An industrial arm is commissioned with a trial weight on its tool flange. This part is the arm's-length link between a round mounting flange and the weight.

- Datum: the flange's front face and its axis. The weight's flat rear face is parallel to it, 324 mm ahead.
- The flange is 190 mm across. Six M12 cap screws sit on its 160 mm circle, with heads 18 mm across, and must stay reachable.
- The weight's rear face is 150 mm wide. It ends 50 mm above the axis and 250 mm below it.
- The weight is 116 kg. Its centre lies 489 mm ahead of the datum and about 100 mm below the axis. Allow three times its weight for an emergency stop, in any direction.
- Both neighbours are mild steel, and the joint is permanent.
- Indoor use, 5 to 50 °C; 300 a year.

The link must carry bending in every direction, and twist because the weight hangs off-centre. A round tube does both, and needs only two square saw cuts. I take S235, which welds readily to both neighbours.

The weight's upper edge limits the diameter. At 90 mm the tube ends 45 mm above the axis and leaves 5 mm of face for a fillet weld; at 100 mm there would be none. It also stays 26 mm inside the screw heads.

The wall is 10 mm. At the flange the moment is 3 × 116 × 9.81 × 0.489 = 1.67 kN·m. The section modulus is 45.4 cm³, so the stress is 37 MPa, far below the 235 MPa yield point. That leaves room for the welds, which are weaker than the tube. The length is 324 mm, face to face. The piece has no holes or machined seats, and is painted after welding.

The part in build123d (millimetres):

```python
"""Load tube."""

from build123d import *

FLANGE = 200
HOLDER = 8
LOAD_FLANGE = 18
LOAD_TUBE = 90
LOAD_TUBE_WALL = 10
LOAD_X = (550, 825)
LOAD_TUBE_LENGTH = LOAD_X[0] - FLANGE - HOLDER - LOAD_FLANGE

with BuildPart() as tube:
    with BuildSketch():
        Circle(LOAD_TUBE / 2)
        Circle(LOAD_TUBE / 2 - LOAD_TUBE_WALL, mode=Mode.SUBTRACT)
    extrude(amount=LOAD_TUBE_LENGTH)

result = tube.part
```
